- Seals the top of a resist pump and moves with its piston. Every millimetre of stroke must displace the same 2.7 mL.
- Datum: the body's top face, z = 0, on the pump's axis.
- Body: bore 64 mm. The rim is clamped at z = 0 by six M4 screws on a 76 mm circle, inside a metal stop ring of 84 mm bore. The ring's height can suit any thickness.
- Piston: flat pad 54 mm across, moving from z = -7 to z = 7. A clamp with a 10 mm hub passes through the middle.
- Liquid lies above, at up to 430 kPa, or 51 kPa of suction during refill. Air below is vented.
- Photoresist and PGMEA, 20 to 25 °C.
- 120 a year.

A flat sheet would stretch over 14 mm of travel and change its displacement on the way. A moulded fold that rolls between pad and bore does not. Its mean diameter is (54 + 64) / 2 = 59 mm, which gives 2.73 mL per millimetre.

The part is moulded in its lowest position. The fold hangs 4 mm below the pad and 11 mm below the rim. At the top of the stroke these lengths change places, so some fold is left at both ends. It opens upward, so liquid pressure lays it against the metal on both sides.

Perfluoroelastomer resists both liquids. At 1.25 mm thick the fold is 2.5 mm wide inside, and its two sides carry about 0.43 × 2.5 / (2 × 1.25) = 0.43 MPa. The thickness is also meant to stop the fold flipping over under suction, which a test must confirm. The outside is 83.4 mm, leaving room in the stop ring for squeezed rubber, and six 4.5 mm holes pass the screws.

The part in build123d (millimetres):

```python
"""Pump diaphragm. Here z = 0 is the underside of the pump's body, 37 mm below the brief's datum."""

import math
from build123d import *

UP = (0, 0, 1)
RIGHT = (1, 0, 0)
BACK = (0, 1, 0)
ORIGIN = (0, 0, 0)
CUT = Mode.SUBTRACT
CLEAR = {3: 3.4, 4: 4.5, 5: 5.5, 6: 6.6}
PUMP_D = 86
PUMP_BODY_H = 37
PUMP_H = 64
PUMP_BORE = 64
PUMP_STROKE = 14
PUMP_PAD = 54
PUMP_CIRCLE = 76
DIAPHRAGM_T = 1.25
FOLD_DEPTH, FOLD_R = 4, 1.15
CLAMP_HUB = 10
STOP_RIM = 1
RIM_ROOM = 0.3


def facing(at, way, across=None):
    """A place whose z points along way."""
    return Location(Plane(origin=at, x_dir=across or (BACK if abs(way[0]) > 0.9 else RIGHT), z_dir=way))


def level(points, z, about=(0, 0)):
    return [(about[0] + x, about[1] + y, z) for x, y in points]


def circle(d, count, start=0):
    turns = [math.radians(start + 360 * k / count) for k in range(count)]
    return [(d / 2 * math.cos(a), d / 2 * math.sin(a)) for a in turns]


def boss(d, length, points=(ORIGIN,), way=UP, mode=Mode.ADD):
    with Locations(*[facing(p, way) for p in points]):
        Cylinder(d / 2, length, align=(Align.CENTER, Align.CENTER, Align.MIN), mode=mode)


def drill(d, depth, points=(ORIGIN,), way=UP):
    boss(d, depth, points, way, CUT)


def section(plane, line, t, r):
    """The section of a sheet, t thick, that lies on the left of a line, with bends of inside radius r."""
    points = [Vector(*p) for p in line]
    ways = [(b - a).normalized() for a, b in zip(points, points[1:])]
    lefts = [Vector(-w.Y, w.X) for w in ways]
    edges = [Edge.make_line(points[k], points[k] + lefts[k] * t) for k in (0, -1)]
    for off in (0, t):
        last = points[0] + lefts[0] * off
        for k in range(1, len(ways)):
            a, b = lefts[k - 1], lefts[k]
            reach = r + t if ways[k - 1].cross(ways[k]).Z > 0 else -r
            centre = points[k] + (a + b) * (reach / (1 + a.dot(b)))
            arc = [centre + n * (off - reach) for n in (a, (a + b).normalized(), b)]
            edges += [Edge.make_line(last, arc[0]), Edge.make_three_point_arc(*arc)]
            last = arc[2]
        edges.append(Edge.make_line(last, points[-1] + lefts[-1] * off))
    return plane * Face(Wire(edges))


PAD_Z = PUMP_BODY_H - PUMP_STROKE / 2


def diaphragm_line():
    pad, bore, low = PUMP_PAD / 2, PUMP_BORE / 2, PAD_Z - FOLD_DEPTH
    return [(CLAMP_HUB / 2, PAD_Z), (pad, PAD_Z), (pad, low), (bore, low), (bore, PUMP_BODY_H), (PUMP_D / 2 - STOP_RIM - RIM_ROOM, PUMP_BODY_H)]


with BuildPart() as p:
    revolve(section(Plane.XZ, diaphragm_line(), DIAPHRAGM_T, FOLD_R), Axis.Z)
    drill(CLEAR[4], PUMP_H, level(circle(PUMP_CIRCLE, 6), 0))

result = p.part
```
